Two ceramic tubes of a vacuum interrupter meet end to end. Between them we need a piece that seals the seam and holds the vapour shield, a copper tube weighing about 1.1 kg.

From the lower tube's end face: each tube is 130 mm outside, flat on its end from 120 to 129 mm across, with a seat 118 mm across and 15 mm deep inside. The shield arrives as a plain 113 mm tube and is slipped through. It is then expanded to 114 mm at the seam, with a 117 mm bead on each side, centred 6 mm below and 13 mm above that end face.

A 200 N sideways push, 170 mm above the seam, bends the joint. The seam is made at about 800 °C and must not crack the ceramic as it cools. The contacts' magnetic field must stay undisturbed. Quantity: 6,000 a year.

The ceramic shrinks less than any ordinary metal, so the metal must give way. A nickel-iron alloy would match it, but is magnetic. Soft oxygen-free copper, 1 mm thick, yields instead and brazes well.

The piece is a stamped washer whose eye is flanged up into a neck. Its outside, 129 mm, covers the tubes' flat ends and stays 0.5 mm inside their outer edge.

The neck's bore is 114.1 mm. The 113 mm shield passes it with 1.1 mm of play, and after expansion 0.1 mm is left for filler. The piece is 7 mm high in all, short enough to lie between the beads. Outside, the neck is 116.1 mm across and clears the ceramic seat by about 1 mm all round. The bend has an inside radius of 2 mm, two thicknesses.

The push makes 34 N·m at the seam, only 0.6 MPa on the brazed ring.

CAD program (CadQuery, mm):

```python
"""Centre flange."""

import cadquery as cq

BRAZE_GAP = 0.1  # room for the filler
SEAM_D = 129
WAIST_D = 114
CENTRE_T, CENTRE_H = 1, 7
CENTRE_BORE = WAIST_D + BRAZE_GAP
BEND_R = 3 * CENTRE_T
BEND_INNER_R = BEND_R - CENTRE_T

result = (
    cq.Workplane("XZ")
    .moveTo(CENTRE_BORE / 2, CENTRE_H)
    .lineTo(CENTRE_BORE / 2, BEND_R)
    .tangentArcPoint((BEND_R, -BEND_R))
    .lineTo(SEAM_D / 2, 0)
    .lineTo(SEAM_D / 2, CENTRE_T)
    .lineTo(CENTRE_BORE / 2 + BEND_R, CENTRE_T)
    .tangentArcPoint((-BEND_INNER_R, BEND_INNER_R))
    .lineTo(CENTRE_BORE / 2 + CENTRE_T, CENTRE_H)
    .close()
    .revolve(360, (0, 0, 0), (0, 1, 0))
)
```
